The mast of a plastering robot slides 100 mm toward the wall, and a 20 mm rod from its top runs through this part, which keeps the mast from swaying sideways. Take the rod's axis as height zero and the front face of the cabinet's top beam as depth zero, positive toward the wall. The beam is 40 mm square, its underside 17 mm above the axis, with two M8 threads in the front face, 60 mm apart and 37 mm above the axis. A sheet roof lies 18 mm below the axis. At full travel the rod's free end is at depth 32 mm. Its plain bush is 23 mm outside and 30 mm long. Crossing an 8° ramp sideways makes the mast lean on the rod with about 300 N. Dust and mortar mist reach it. We build 100 machines a year.

The bush must sit beyond the beam, while the threads are in the beam's front. An L-shaped block solves both: a 25 mm thick plate bolts to the front face, and a nose runs 70 mm back under the beam.

The nose is 33 mm high. It fills the 17 mm up to the beam and stops 16 mm below the axis, 2 mm above the roof. The 23 mm bore leaves 4.5 mm of wall at its thinnest. The bush goes into the last 30 mm, from depth 40 to 70, so the rod still passes right through it with 8 mm to spare at full travel.

A bore open at both ends lets the rod carry dust and mortar into the bush. So the block has two M4 threads in each end, 40 mm apart and 10 mm deep, level with the rod's axis. Those in the nose hold a plate with a rubber wiper for the rod. Those in front hold a closed cap, which goes on last, because the rod is pushed in from that side.

The wiper's plate and the cap are parts of their own, and I ask the mast's designer to add them. Until both are on, nothing keeps grit out of the bush. The plate is 56 mm wide, 32 mm high and 10 mm thick. The cap is 24 mm wide and 50 mm deep inside, because the drawn-back rod stands 43 mm out of the block, and has a 3 mm vent underneath. Like the nose, both must stop 16 mm below the axis to clear the roof.

Loads are small: 300 N on 20 × 30 mm of bush is 0.5 MPa. The 88 mm width gives the two M8 screws a broad foot against twisting.

At this volume I saw it from 6061 bar, mill the step, ream the bush's seat and tap the M4 holes. Aluminium cuts fast, and anodising copes with the damp, but not with wet mortar, whose alkali dissolves it. So the outside needs a coat of epoxy paint too, with the bore, the M4 threads and the faces against the beam masked.

The part in FreeCAD (millimetres):

```python
"""Link guide. Hangs on the top beam and holds the link rod's bush; origin on the rod's axis, on the beam's face."""

import FreeCAD as App
import Part
from FreeCAD import Vector

BEAM_Z = 1725
TUBE = 40
LINK_Z = 1708
LINK_D = 20
Y = Vector(0, 1, 0)
CLEAR = {3: 3.4, 4: 4.5, 5: 5.5, 6: 6.6, 8: 9, 10: 11, 12: 13.5, 16: 17.5}  # ISO 273 clearance holes


def holes(points, along, d, depth):
    return [Part.makeCylinder(d / 2, depth, Vector(*p), along) for p in points]


def row(count, pitch, middle=0):
    return [middle + (k - (count - 1) / 2) * pitch for k in range(count)]


GUIDE_SCREW_X = 30
SEAL_SCREWS = 40  # between the M4 threads in each end

under, top = BEAM_Z - LINK_Z, BEAM_Z + TUBE - LINK_Z
outline = [(-25, -16), (70, -16), (70, under), (0, under), (0, top), (-25, top)]
profile = Part.makePolygon([Vector(-44, y, z) for y, z in outline + outline[:1]])
guide = Part.Face(profile).extrude(Vector(88, 0, 0))

cuts = holes([(0, -25, 0)], Y, LINK_D + 3, 95)
cuts += holes([(x, -25, under + TUBE / 2) for x in row(2, 2 * GUIDE_SCREW_X)], Y, CLEAR[8], 25)
for y, way in ((-25, Y), (70, Vector(0, -1, 0))):  # for the cap in front, and for the wiper's plate on the nose
    cuts += holes([(x, y, 0) for x in row(2, SEAL_SCREWS)], way, 4, 10)

result = guide.cut(cuts)
Part.show(result)
```
